- Head plate of a camera gimbal. The gimbal hangs from it, and it hangs on four soft dampers.
- Datum: the pan axis; y aft, z up.
- Dampers: on the x and y axes, 38 out. Each buttons into an 8.5 hole in a plate about 1.2 thick, and its heads are 11.5 across.
- Pan motor housing below: flange 59 across, M2 threads on the axes, 26 out.
- Control board above: 46 square, on pressed-in M3 standoffs at 30.5 square that need 4.2 holes.
- Cable coupler, 14 x 7, glued on top at (12, 25).
- Four leads pass through the middle: three from motors, and the camera's, which comes up with its plug on, 12 x 2.6 x 1.2.
- Load: 0.7 kg hanging, 3 g landings. 3,000 a year.

Everything here lies in one plane, so it is a flat plate cut by laser, with no bends. The dampers' grooves fix the thickness at 1.21 mm. 5052-H32 takes the pressed standoffs without cracking.

Dampers and housing screws share the same two axes, so the load runs straight out from screw to damper over 12 mm. At 3 g each damper carries 5 N on average, which bends the plate with 62 N mm at the screws, or about 6 MPa. The pan arm and the roll motor hang to one side of the pan axis, so one damper takes more. Even with the whole 21 N on it, the plate would see 250 N mm, or about 24 MPa, and 5052-H32 yields at about 190 MPa.

The outline is a square standing on its corner, with its corners 48.5 mm out before they are rounded by 7.5. That puts metal round each damper, 3 mm at the least, and none where nothing is fixed. The coupler sets the size: its outer corner lies only 0.7 mm inside the edge. The 24 mm hole in the middle passes the plug with room to turn it.

The part in CadQuery (millimetres):

```python
"""Gimbal plate."""

import cadquery as cq

CLINCH_HOLE = 4.2
SHEET = 1.21
BOARD_PITCH = 30.5
PAN_SCREW_R = 26
DAMPER_R = 38
DAMPER_HOLE = 8.5


plate = (
    cq.Workplane("XY")
    .polygon(4, 2 * (DAMPER_R + 10.5))
    .extrude(SHEET)
    .edges("|Z")
    .fillet(7.5)
    .faces(">Z")
    .workplane(origin=(0, 0, 0))
    .hole(24)
    .polarArray(DAMPER_R, 0, 360, 4)
    .hole(DAMPER_HOLE)
    .polarArray(PAN_SCREW_R, 0, 360, 4)
    .hole(2.4)
    .rarray(BOARD_PITCH, BOARD_PITCH, 2, 2)
    .hole(CLINCH_HOLE)
)

result = plate
```
